This plate is the deck of a small racing quadcopter: it clamps four 5 mm thick arms from above and carries the electronics. From the centre between the motors, with y forward, M3 screws come up from below at these points (mm):
- arm and tail posts, 5 mm across, standing on the plate: (±13.5, ±26) and (±10.5, -74.5)
- arm roots: (±5.8, ±21.3), ending at this plate
- board stack: (±15.25, ±15.25), which must stay fast when the boards are lifted off

A video unit, 33 mm square, stands at y -49.5 on a 25.5 mm square of M2 screws from below and needs air underneath. Battery joints hang 4.5 mm above the plate at (±3.6, 30.5) and need open space below. A capacitor blocks everything beyond y 33.7. Each arm lifts with 17 N, 87 mm outboard of its post. The craft flies in dry weather; 400 plates a year.

The joints near the front edge make an insulating sheet attractive, so I take 2.5 mm phenolic laminate. A flat plate with holes needs only a router, and no tool at 400 a year.

Each arm brings 17 N x 87 mm = 1.5 N m. Its root bears over some 20 mm, so it pushes up with roughly 80 N near the plate's edge. I therefore make the plate 39 mm wide over the arms, which puts that edge less than 8 mm from the post's screw. Behind them 34 mm is enough for the video unit's screws.

The posts and the video unit have threads of their own, so they get plain 3.2 and 2.2 mm holes. The four root screws end here, and the four stack screws must hold with the boards off, so these eight holes are 4.2 mm, for press nuts.

A notch in the front edge, 12 mm wide at its floor, opens the space under the battery joints. One window lets air to the boards, a second to the video unit.

The model, in FreeCAD:

```python
"""Middle plate."""

import math
import FreeCAD as App
import Part
from FreeCAD import Vector

MOTOR_X, MOTOR_Y = 88, 71
PLATE_T = 2.5
M3_HOLE, M2_HOLE, PRESS_NUT_HOLE = 3.2, 2.2, 4.2
POST_X, POST_Y = 13.5, 26
TAIL_POST_X, TAIL_POST_Y = 10.5, -74.5
STACK = 30.5  # standard 30.5 x 30.5 board pattern
VIDEO_Y, VIDEO_HOLES = -49.5, 25.5  # standard 25.5 x 25.5 pattern
CORNERS = [(1, -1), (1, 1), (-1, -1), (-1, 1)]  # motors 1 to 4
MIDDLE_OUTLINE = [(6, 27.5, 2), (9, 32, 3), (19.5, 32, 4), (19.5, 11, 3), (16.5, 7, 3), (16.5, -7, 3), (19.5, -11, 3), (19.5, -31, 3),
                  (17, -35, 3), (17, -76, 3), (14, -79, 3)]
CENTRE_WINDOW = [(4, 8, 2), (9, 3, 2), (9, -3, 2), (4, -8, 2)]  # air for the boards
VIDEO_WINDOW = [(4, -39, 2), (8.5, -44, 2), (8.5, -55, 2), (4, -60, 2)]
ARM_ANGLE = math.degrees(math.atan2(MOTOR_Y - POST_Y, MOTOR_X - POST_X))
ROOT_PITCH = 9
ROOT_SCREW = (POST_X - ROOT_PITCH * math.cos(math.radians(ARM_ANGLE)), POST_Y - ROOT_PITCH * math.sin(math.radians(ARM_ANGLE)))


def outline(corners):
    """A face through corners (x, y, radius)."""
    points = [Vector(x, y, 0) for x, y, radius in corners]
    arcs = []
    for i, (x, y, radius) in enumerate(corners):
        corner = points[i]
        to_last = (points[i - 1] - corner).normalize()
        to_next = (points[(i + 1) % len(points)] - corner).normalize()
        half_angle = to_last.getAngle(to_next) / 2
        setback = radius / math.tan(half_angle)
        inward = (to_last + to_next).normalize()
        arcs.append((corner + to_last * setback,
                     corner + inward * (radius / math.sin(half_angle) - radius),
                     corner + to_next * setback))
    edges = []
    for i, (start, middle, end) in enumerate(arcs):
        edges.append(Part.LineSegment(arcs[i - 1][2], start).toShape())
        edges.append(Part.Arc(start, middle, end).toShape())
    return Part.Face(Part.Wire(edges))


def about_y(half):
    return outline(half + [(-x, y, r) for x, y, r in reversed(half)])


def pair(x, y):
    return [(x, y), (-x, y)]


def four(x, y):
    return [(sx * x, sy * y) for sx, sy in CORNERS]


def holes(places, diameter):
    return [Part.makeCylinder(diameter / 2, PLATE_T, Vector(x, y, 0)) for x, y in places]


POSTS = four(POST_X, POST_Y) + pair(TAIL_POST_X, TAIL_POST_Y)
STACK_SCREWS = four(STACK / 2, STACK / 2)
ROOT_SCREWS = four(*ROOT_SCREW)
VIDEO_SCREWS = [(x, VIDEO_Y + y) for x, y in four(VIDEO_HOLES / 2, VIDEO_HOLES / 2)]

plate = about_y(MIDDLE_OUTLINE).extrude(Vector(0, 0, PLATE_T))
cutters = [about_y(window).extrude(Vector(0, 0, PLATE_T)) for window in (CENTRE_WINDOW, VIDEO_WINDOW)]
cutters += holes(POSTS, M3_HOLE)
cutters += holes(ROOT_SCREWS + STACK_SCREWS, PRESS_NUT_HOLE)
cutters += holes(VIDEO_SCREWS, M2_HOLE)

result = plate.cut(cutters)
Part.show(result)
```
